A patrol robot creeps at 0.1 m/s near people, and this part has to cushion the touch while it carries the contact strip that stops the drive. The strip is 8 by 16 mm, trips after 3 mm and is followed by 9 mm of stopping travel; behind the part is a rail 25 high, from 43 to 68 above the floor, whose outer face lies 156 ahead of the neck axis and 294 either side, with 97 corner radii and ends 22 behind the neck. The strip's lead goes inward through the rail on the left, 18 ahead of the neck, charging studs that must not be struck reach 177 ahead, the body's lower edge is at 72, and we need three parts a year.

Stopping takes 3 + 9 = 12 mm, and besides that whatever the foam yields behind the strip before it trips, so the part must give more than 12 mm without going solid. I rout it from black closed-cell foam, 36 mm thick in front of the rail. For three a year that needs no mould.

A rebate 5 mm deep takes the strip, which then stands 3 mm proud and is touched first. Behind it 31 mm of foam remain for the travel. The strip's face is 195 mm ahead of the neck, 18 mm before the studs. That leaves 18 - 12 = 6 mm, so the robot stops before they arrive only if the foam yields less than 6 mm at the force that trips the strip. The foam must be bought firm enough for that, and a piece pressed with the strip on it before the part is routed.

The foam runs round both corners with a 135 mm radius and back along the sides, because a turning robot touches with its corners. It is as high as the rail, which supports it fully and leaves 4 mm under the body.

The rebate is open at the bottom, so the strip goes in from below. It is open in front too and cannot grip the strip, which is therefore glued in, as the foam is glued to the rail. A channel 8 mm wide leads its cable inward. The upper outer edge is rounded by 6 mm.

The part in CadQuery (millimetres):

```python
"""Front bumper."""

import cadquery as cq

RIB = 3
RIB_X, END_Y = 187, -149  # inner faces of the ribs
BUMPER_Z, BUMPER_EDGE = (43, 68), 6
BUMPER = (330, -192, 22, 135)
FOAM, STRIP, STRIP_PROUD, STRIP_END = 36, (8, 16), 3, 28
RAIL_T = 4
RAIL_STRAIGHT = 197
LEAD_Y = 40

half, face, tip, radius = BUMPER


def bumper_plan(half, face, radius, beyond=0):
    """A plan with round corners that runs from its face to the bumper's ends, or so far beyond them."""
    return (
        cq.Workplane("XY", origin=(0, face, BUMPER_Z[0]))
        .box(2 * half, tip + beyond - face, BUMPER_Z[1] - BUMPER_Z[0], centered=(True, False, False))
        .edges("|Z and <Y")
        .fillet(radius)
    )


def rail_face():
    """The rail's outer face: half width, y and corner radius."""
    rail_half = half - FOAM
    return rail_half, END_Y - (RIB + RAIL_T), rail_half - RAIL_STRAIGHT


def contact_strip():
    inner = half + STRIP_PROUD - STRIP[0]
    outer = half + STRIP_PROUD
    front, back = face - STRIP_PROUD, face - STRIP_PROUD + STRIP[0]
    bend_x, bend_y = half - radius, face + radius
    end_y = tip - STRIP_END
    return (
        cq.Workplane("XY", origin=(0, 0, BUMPER_Z[0]))
        .moveTo(outer, end_y)
        .lineTo(outer, bend_y)
        .tangentArcPoint((bend_x, front), relative=False)
        .lineTo(-bend_x, front)
        .tangentArcPoint((-outer, bend_y), relative=False)
        .lineTo(-outer, end_y)
        .tangentArcPoint((-inner, end_y), relative=False)
        .lineTo(-inner, bend_y)
        .tangentArcPoint((-bend_x, back), relative=False)
        .lineTo(bend_x, back)
        .tangentArcPoint((inner, bend_y), relative=False)
        .lineTo(inner, end_y)
        .tangentArcPoint((outer, end_y), relative=False)
        .close()
        .extrude(STRIP[1])
    )


def strip_lead():
    """Where the strip's lead leaves it, inward through foam and rail."""
    return half + STRIP_PROUD - STRIP[0], tip - LEAD_Y


x, y = strip_lead()
lead = cq.Workplane("XY", origin=(RIB_X, y, 0)).box(
    x + STRIP[0] / 2 - RIB_X, STRIP[0], BUMPER_Z[0] + STRIP[1], centered=(False, True, False)
)

result = (
    bumper_plan(half, face, radius)
    .edges("|Z and >Y")
    .fillet(16)
    .faces(">Z")
    .edges()
    .fillet(BUMPER_EDGE)
    .cut(bumper_plan(*rail_face(), beyond=1))
    .cut(contact_strip())
    .cut(lead)
)
```
